- Keeps a plain 16 mm knee axle from sliding out of its frame. With one screw removed, the axle must draw out sideways.
- Datum: the axle's end face, which stands 0.05 mm proud of the frame's boss.
- Axle end: M8 × 1 thread, 14 mm deep, with a countersunk mouth.
- Boss: 26 mm across, with the axle's 18 mm sleeve in its middle.
- A moulded cap is bonded on outside. Its recess is 23 mm across at the bottom and 0.6 mm deep, and a 3.8 mm peg, 1.5 mm long, must find a hole in the middle.
- Load: side thrust goes into the frame by another way, so only the 0.1 kg axle and its bearing drag remain.
- The knee may be little wider than its bosses. Sweat and rain.
- 3,000 a year.

With so little load, the head can be wide and very thin. It is 22 mm across, which covers the 18 mm sleeve and overlaps the boss, yet enters the cap's recess. At 1.3 mm thick it adds hardly anything to the knee's width. It tightens on the axle's end face, and the 0.05 mm step leaves it just clear of the boss.

A head this thin has no depth for a key. The 4 mm hexagon therefore runs through the whole screw, and the key grips in the shank. A through hole is also easier to broach, and its mouth takes the cap's peg. The thinnest wall is at the 6.6 mm undercut beneath the head, about 1 mm at the hexagon's corners, so it is tightened gently and held by thread locker.

The shank is 12 mm long in a 14 mm thread. Stainless 303 turns well, but the sulphur that makes it do so lets salty sweat pit it. Before the screw is made, its material must change to 316L, which turns more slowly but resists sweat.

The part in FreeCAD (millimetres):

```python
"""Axle screw."""

import math
import FreeCAD as App
import Part
from FreeCAD import Vector

FLANGE_T = 1.3
SHAFT_THREAD, SHAFT_SCREW_L, SHAFT_KEY, AXLE_HEAD_D = 8, 12, 4, 22

core = SHAFT_THREAD - 1.4

tip = Part.makeCone(core / 2, SHAFT_THREAD / 2, 0.7, Vector(0, 0, -SHAFT_SCREW_L))
thread = Part.makeCylinder(SHAFT_THREAD / 2, SHAFT_SCREW_L - 0.7 - 1.6, Vector(0, 0, 0.7 - SHAFT_SCREW_L))
groove = Part.makeCylinder(core / 2, 1.6, Vector(0, 0, -1.6))
head = Part.makeCylinder(AXLE_HEAD_D / 2, FLANGE_T)
screw = tip.multiFuse([thread, groove, head]).removeSplitter()

key_r = SHAFT_KEY / 2 / math.cos(math.radians(30))
corners = [
    Vector(key_r * math.cos(math.radians(60 * k)), key_r * math.sin(math.radians(60 * k)), -SHAFT_SCREW_L)
    for k in range(6)
]
key = Part.Face(Part.makePolygon(corners + corners[:1])).extrude(Vector(0, 0, 2 * SHAFT_SCREW_L))

result = screw.cut(key)
Part.show(result)
```
